- A status lamp sits in a slot on a sweeper robot's nose. This part covers the slot, holds the lamp and hides it while it is off.
- The slot is 78 mm long and 11 mm wide. It goes through a flat slanting face that is 26 mm wide.
- The lamp is an LED strip, 74 × 6 × 1.5 mm, 1 W. It lies in the slot, flush with the face, and has no other support.
- The face looks forward and down, out of reach of most knocks, but it is wiped with damp cloths.
- It should stand less than 1 mm proud of the face.
- 1,000 a year.

With the lamp flush in its slot, all that is needed is a skin over both. I use smoked polycarbonate film, 0.75 mm thick: lit, the lamp shines through; unlit, the slot looks dark. The film is stiff enough to carry a strip that weighs about a gram, which is glued to its back.

The size comes from the glue. At 90 × 19 mm the film overlaps the slot by 6 mm at each end and 4 mm along each side, and still leaves 3.5 mm of the slanting face free above and below.

The corners are rounded to 6 mm, so that a cloth does not lift them. A steel-rule die cuts the outline in one stroke, and there are no holes.

CAD program (build123d, mm):

```python
"""Brow window."""

import math
from build123d import *

BROW_WINDOW = (90, 19, 6)
BROW_WINDOW_T = 0.75


def outline(*corners, grow=0):
    """A face through corners (u, v) or (u, v, radius), with every side moved out by grow."""
    points = [Vector(c[0], c[1]) for c in corners]
    hand = math.copysign(1, sum(a.cross(b).Z for a, b in zip(points, points[1:] + points[:1])))
    ends = []
    for k, p in enumerate(points):
        a, b = (p - points[k - 1]).normalized(), (points[(k + 1) % len(points)] - p).normalized()
        p = p + (a + b).cross(Vector(0, 0, hand)) * (grow / (1 + a.dot(b)))
        radius = corners[k][2] + grow * hand * math.copysign(1, a.cross(b).Z) if corners[k][2:] and corners[k][2] else 0
        half_turn = math.radians(a.get_angle(b)) / 2
        reach = max(radius, 0) * math.tan(half_turn)
        ends.append((p - a * reach, p + (b - a).normalized() * reach * math.tan(half_turn / 2), p + b * reach))
    edges = []
    for (_, _, last), (start, middle, end) in zip(ends[-1:] + ends, ends):
        edges += [Edge.make_line(last, start)] if (last - start).length > 1e-6 else []
        edges += [Edge.make_three_point_arc(start, middle, end)] if (end - start).length > 1e-6 else []
    face = Face(Wire(edges))
    return face if face.normal_at().Z > 0 else -face


def pad(u0, u1, v0, v1, radius=0, grow=0):
    return outline((u0, v0, radius), (u1, v0, radius), (u1, v1, radius), (u0, v1, radius), grow=grow)


def patch(at, size, grow=0):
    return pad(at[0] - size[0] / 2, at[0] + size[0] / 2, at[1] - size[1] / 2, at[1] + size[1] / 2, size[2] if size[2:] else 0, grow)


def plate(face, thickness, *holes):
    """A flat piece on XY, with groups of (places, diameter)."""
    with BuildPart() as flat:
        with BuildSketch():
            add(face)
            for places, d in holes:
                with Locations(*places):
                    Circle(d / 2, mode=Mode.SUBTRACT)
        extrude(amount=thickness)
    return flat.part


result = plate(patch((0, 0), BROW_WINDOW), BROW_WINDOW_T)
```
